The back of a robot's head holds a USB hub and its leads. They need a cover that can be fitted when the head is already bolted to its wrist. Two identical parts close it from left and right. Datum: the back of the head plate, z forward, y up.

- The plate is 90 x 104 mm. In front of it a frame has wings 145 mm wide and 94 mm high, with their back at z = 13 and M3 inserts at (±52, ±40).
- The hub, 48 x 20 x 10 mm, hangs behind the plate at y = 41. Its screw heads reach z = -13.
- The wrist's actuator, 50 mm across, runs back along the axis from z = -2. It stands still while the head turns 180° each way.
- A soft hood is pulled over everything, so no sharp edges, and light knocks must not reach the hub.
- Screws are M3 x 5 cap screws, driven from behind.
- 200 a year.

Since the wrist is in the way, the cover splits along the middle and each half slides in from its side. A half turn about the axis makes one half the other, so a single part does for both. Each ends 0.25 mm from the centre plane.

The front edge is 145 x 110 mm. Its sides bear on the wings; above and below, it passes the plate with 1.4 mm to spare. From there the walls draw in to 118 x 110 mm at z = -20. Rounded corners, 30 mm in front and 20 mm behind, help the hood slide over. Square outer rims on the back wall and the front edge would chafe it, so they are rounded, by 1.5 mm behind and 0.8 mm in front. At the sides, where the wall leans, this leaves 0.4 mm of the front edge flat on the wings; the bosses bear on them too, right at the screws. The inside reaches z = -18.4, some 5 mm behind the hub's screws.

The back wall has a 53 mm hole, which leaves 1.5 mm round the actuator as the head turns.

Two 10 mm bosses run the full depth. A 6.6 mm bore in each takes screw and key from behind and ends in a 2 mm floor, so the short screw still reaches 3 mm into its insert.

The wall is 1.6 mm of sintered PA12, dyed black. It only has to carry cloth and take light knocks.

The part in CadQuery (millimetres):

```python
"""Head cover."""

import cadquery as cq

SEAM = 0.5
FACE = (90, 104)
BAR = (90, 25, 25)
BAR_X = 58
BAR_FRONT = 44
RIM_T, RIM_FLOOR, WING_T = 4, 2, 4
WING_Z = BAR_FRONT - BAR[2] - RIM_FLOOR - WING_T
COVER_SCREWS = (52, 40)
HEAD_COVER_BACK, HEAD_COVER_Z, HEAD_COVER_WALL, HEAD_COVER_HOLE = (118, 110), -20, 1.6, 53
HEAD_COVER_BACK_R, HEAD_COVER_FRONT_R = 1.5, 0.8  # of the outer rims, which the hood slides over
CLEAR = {3: 3.4, 4: 4.5, 5: 5.5, 6: 6.6, 8: 9}


def rod(d, z0, z1, at=((0, 0),)):
    return cq.Workplane("XY", origin=(0, 0, z0)).pushPoints(at).circle(d / 2).extrude(z1 - z0)


def rounded(size, r, inset, z):
    sketch = cq.Sketch().rect(size[0] - 2 * inset, size[1] - 2 * inset).vertices().fillet(r - inset)
    return sketch.reset().moved(cq.Location(cq.Vector(0, 0, z)))


def form(inset):
    return (
        cq.Workplane("XY")
        .placeSketch(
            rounded(front, 30, inset, WING_Z),
            rounded(HEAD_COVER_BACK, 20, inset, HEAD_COVER_Z + inset),
        )
        .loft()
    )


front, wall = (2 * BAR_X + BAR[1] + 2 * RIM_T - 4, FACE[1] + 6), HEAD_COVER_WALL
screws = [(COVER_SCREWS[0], side * COVER_SCREWS[1]) for side in (-1, 1)]

cover = (
    form(0)
    # the outer form alone
    .faces("<Z").edges().fillet(HEAD_COVER_BACK_R)
    .faces(">Z").edges().fillet(HEAD_COVER_FRONT_R)
    .cut(form(wall))
    .union(rod(10, HEAD_COVER_Z + wall / 2, WING_Z, screws))  # from within the back wall, clear of its rounded rim
    .cut(rod(6.6, HEAD_COVER_Z, WING_Z - 2, screws))
    .cut(rod(CLEAR[3], WING_Z - 2, WING_Z, screws))
    .cut(rod(HEAD_COVER_HOLE, HEAD_COVER_Z, HEAD_COVER_Z + wall))
)

half = cq.Workplane("YZ", origin=(SEAM / 2, 0, 0)).rect(2 * front[1], 2 * front[1]).extrude(front[0])
result = cover.intersect(half)
```
